- Right post of a robot's lift mast, 4,148 mm between foot and head plates. Make 50 a year.
- Datum: its axis at the foot; x outboard, y rearward, z up.
- Plates at both ends: M8 at (±22, ±42).
- Lift rail, 20 mm wide, 4,000 long, on the inboard face: centred on y = -25, 67 M5 screws from z = 131 at 60 pitch. It needs a straight edge to lie against. Two runner blocks 185 apart press 1.3 kN each, in opposite directions.
- Nine 45 mm rungs butt inboard at y = 27.5: z = 208.5 and 573.5 + 426n. Each takes one M8, and a bracket with M6 46.5 higher.
- Brace strap: M6 inboard, y = 27.5, z = 766 and 846.
- A 30 mm belt returns inside, at y = 32.
- Outer cover: inner face at x = 38.5; M5 at y = -32, z = 99 + 480n and 2,181 + 480n, n from 0 to 4.
- Stop button: M4 at y = 10, z = 896 ± 24.
- Antenna: M5 on the rear, x = -12 and 8, z = 1,620.

Nearly every interface runs the full height, so an extrusion can carry them in its section and leave only sawing, drilling and tapping. In 6063 the section is 60 x 100 mm. The blocks put about 240 N m into it; on roughly 45 cm³ that is under 6 MPa, so stiffness and fixings set the walls.

- The inboard wall is 8 mm, in which the rail's M5 screws engage 7 mm, or 1.4 diameters. The outboard wall is 4 mm.
- A shoulder 2.5 mm proud gives the rail its straight edge without milling.
- A web makes two chambers. The belt returns in the rear one, away from the rail's screws.
- Four ports take the M8 end screws.
- Two outer ribs reach x = 38.5 and carry the cover and the stop button.

Holes of 14.5 mm in the outboard wall let the rungs' screws in.

The part in CadQuery (millimetres):

```python
"""Right column. x and y are from its axis, but z is from the ground: the foot, the brief's z = 0, is at z = 204 here."""

import cadquery as cq

SIDES = (1, -1)  # right, left

CLEAR = {3: 3.4, 4: 4.5, 5: 5.5, 6: 6.6, 8: 9, 10: 11, 12: 13.5}  # ISO 273, medium
COLUMN_X, COLUMN_W, COLUMN_D, COLUMN_FOOT, COLUMN_TOP = 350, 60, 100, 204, 4352
THICK_WALL, THIN_WALL, COLUMN_WEB_Y, COLUMN_RIBS, PORT_D = 8, 4, -10, (-32, 10), 6.8
PORTS = (44, 84)
RAIL_20 = (20, 17.5, 14.6, 60, 6, 9.5, 8.5)
RAIL_Y, RAIL_FOOT, RAIL_LENGTH, RAIL_SHOULDER = -25, 315, 4000, 2.5
RAIL_MIDDLE = RAIL_FOOT + RAIL_LENGTH / 2
PROFILE = 45
RUNG_Y, LOW_RUNG, FIRST_TRAY, TRAY_PITCH, TRAYS = 27.5, 435, 800, 426, 8
TRAY_LEVELS = [FIRST_TRAY + k * TRAY_PITCH for k in range(TRAYS)]
RUNG_TOPS = [LOW_RUNG, *TRAY_LEVELS]
GUSSET_HOLE = 24
STRAP_ON_COLUMN = [(RUNG_Y, 970), (RUNG_Y, 1050)]
SKIN_T = 1.5
SKIN_X = 390
SKIN_FOOT = 223
SKIN_SEAM = 2305
SKIN_SCREWS = [z + k * 480 for z in (SKIN_FOOT + 80, SKIN_SEAM + 80) for k in range(5)]
STOP_BOX_AT = (-5, 1100)
STOP_BOX_SCREWS = [(COLUMN_RIBS[1], STOP_BOX_AT[1] + k * 24) for k in SIDES]
ANTENNA_SCREWS = [(338, 1824), (358, 1824)]


def bar(x0, x1, y0, y1, radius=0):
    """A bar of the column's full length, its long edges rounded."""
    body = (
        cq.Workplane("XY", origin=((x0 + x1) / 2, (y0 + y1) / 2, COLUMN_FOOT))
        .rect(x1 - x0, y1 - y0)
        .extrude(COLUMN_TOP - COLUMN_FOOT)
    )
    return body.edges("|Z").fillet(radius) if radius else body


def port_rods(diameter, z, length):
    return cq.Workplane("XY", origin=(0, 0, z)).rarray(*PORTS, 2, 2).circle(diameter / 2).extrude(length)


def side_holes(diameter, x, points, depth):
    """Drills along x from the given x, at points (y, z)."""
    return cq.Workplane("YZ", origin=(x, 0, 0)).pushPoints(points).circle(diameter / 2).extrude(depth)


def rail_holes(rail, length):
    count = int((length - 14) // rail[3]) + 1
    return [(k - (count - 1) / 2) * rail[3] for k in range(count)]


def column_body():
    """The extrusion, its +x side outward: two chambers, four screw ports, two ribs that carry the cover."""
    wide, deep = COLUMN_W / 2, COLUMN_D / 2
    shoulder_y = RAIL_Y + RAIL_20[0] / 2
    body = (
        bar(-wide, wide, -deep, deep, 3)
        .cut(bar(THICK_WALL - wide, wide - THIN_WALL, THIN_WALL - deep, COLUMN_WEB_Y - THIN_WALL / 2, 2))
        .cut(bar(THICK_WALL - wide, wide - THIN_WALL, COLUMN_WEB_Y + THIN_WALL / 2, deep - THICK_WALL, 2))
        .union(port_rods(14, COLUMN_FOOT, COLUMN_TOP - COLUMN_FOOT))
        .cut(port_rods(PORT_D, COLUMN_FOOT, COLUMN_TOP - COLUMN_FOOT))
        .union(bar(-wide - RAIL_SHOULDER, 1 - wide, shoulder_y, shoulder_y + 3))  # the rail is pushed against this shoulder
        .cut(bar(-wide - 2, 2 - wide, COLUMN_WEB_Y, COLUMN_WEB_Y + 6, 1))
    )
    for y in COLUMN_RIBS:
        body = body.union(bar(wide - THIN_WALL, SKIN_X - SKIN_T - COLUMN_X, y - 5, y + 5, 1))
    return body


inner, outer, rib, rear = -COLUMN_W / 2, COLUMN_W / 2, SKIN_X - SKIN_T - COLUMN_X, COLUMN_D / 2
rib_depth = rib - outer + THIN_WALL
rungs = [top - PROFILE / 2 for top in RUNG_TOPS]

post = (
    column_body()
    .cut(port_rods(8, COLUMN_FOOT, 28))
    .cut(port_rods(8, COLUMN_TOP, -28))
    .cut(side_holes(5, inner, [(RAIL_Y, RAIL_MIDDLE + z) for z in rail_holes(RAIL_20, RAIL_LENGTH)], THICK_WALL))
    .cut(side_holes(CLEAR[8], inner, [(RUNG_Y, z) for z in rungs], THICK_WALL))
    .cut(side_holes(14.5, outer, [(RUNG_Y, z) for z in rungs], -(THIN_WALL + 0.5)))  # the rungs' screws go in here
    .cut(side_holes(6, inner, [(RUNG_Y, top + GUSSET_HOLE) for top in RUNG_TOPS] + STRAP_ON_COLUMN, THICK_WALL))
    .cut(side_holes(5, rib, [(COLUMN_RIBS[0], z) for z in SKIN_SCREWS], -rib_depth))
    .cut(side_holes(4, rib, STOP_BOX_SCREWS, -rib_depth))
    .cut(
        cq.Workplane("XZ", origin=(0, rear, 0))
        .pushPoints([(x - COLUMN_X, z) for x, z in ANTENNA_SCREWS])
        .circle(5 / 2)
        .extrude(THICK_WALL)
    )
)

result = post
```
